Three cables and an air hose leave a robot's hollow lower arm through a window in its side. The window must be closed round them.

- Window: a round-ended slot, about 132 × 62 mm, in a cast wall 10 mm thick with a flat painted face.
- Fixing: two M6 threads on the slot's long axis, 78 mm either side of its centre.
- The cables pass at the centre through a bought rubber grommet, made for a 40 mm hole in a 2 mm panel; its flanges are 48 mm across.
- Load: only the cables' tug as the arm swings.
- Splashes and knocks from outside; hands reach past it at service.
- One on each robot, 200 robots a year.

The grommet decides the thickness: it wants a 2 mm panel, and 1.9 mm sheet fits its groove. DC01 cut by laser is enough for a flat lid that carries only the tug of these four lines.

The outline follows the window, a round-ended slot of 176 × 90 mm. It laps the opening by about 14 mm along the sides and 22 mm at the ends, where the two 6.6 mm screw holes lie 156 mm apart. Round ends also leave no corners to catch a sleeve.

The 40 mm hole sits at the centre. The grommet's 48 mm inner flange then clears the 62 mm window by 7 mm on each side, so it can spread behind the sheet. There is no bend or stiffening. White paint finishes it.

The laser leaves sharp edges, where hands reach past and where the grommet's rubber bears. So the edges of the outline and of the 40 mm hole are broken by 0.4 mm on both faces before painting. That leaves 1.1 mm of the hole's wall at its full 40 mm for the grommet. The screw holes stay as cut, since the screws' heads cover them.

The model, in CadQuery:

```python
"""Outlet cover."""

import cadquery as cq

CLEAR = {3: 3.4, 4: 4.5, 6: 6.6, 8: 9, 10: 11, 12: 13.5, 16: 17.5, 20: 22}
COVER_SIZE = (176, 90)
COVER_THICK = 1.9
COVER_BOLTS = [(-78, 0), (78, 0)]
GROMMET_HOLE = 40
EDGE_BREAK = 0.4  # on both faces, before painting

cover = (
    cq.Workplane("XY")
    .slot2D(*COVER_SIZE)
    .extrude(COVER_THICK)
    .faces(">Z")
    .workplane()
    .hole(GROMMET_HOLE)
)

# The outline and the grommet's hole; the edges of the screw holes stay as cut
cover = cover.faces("<Z or >Z").edges().chamfer(EDGE_BREAK)
cover = cover.faces(">Z").workplane().pushPoints(COVER_BOLTS).hole(CLEAR[6])

result = cover
```
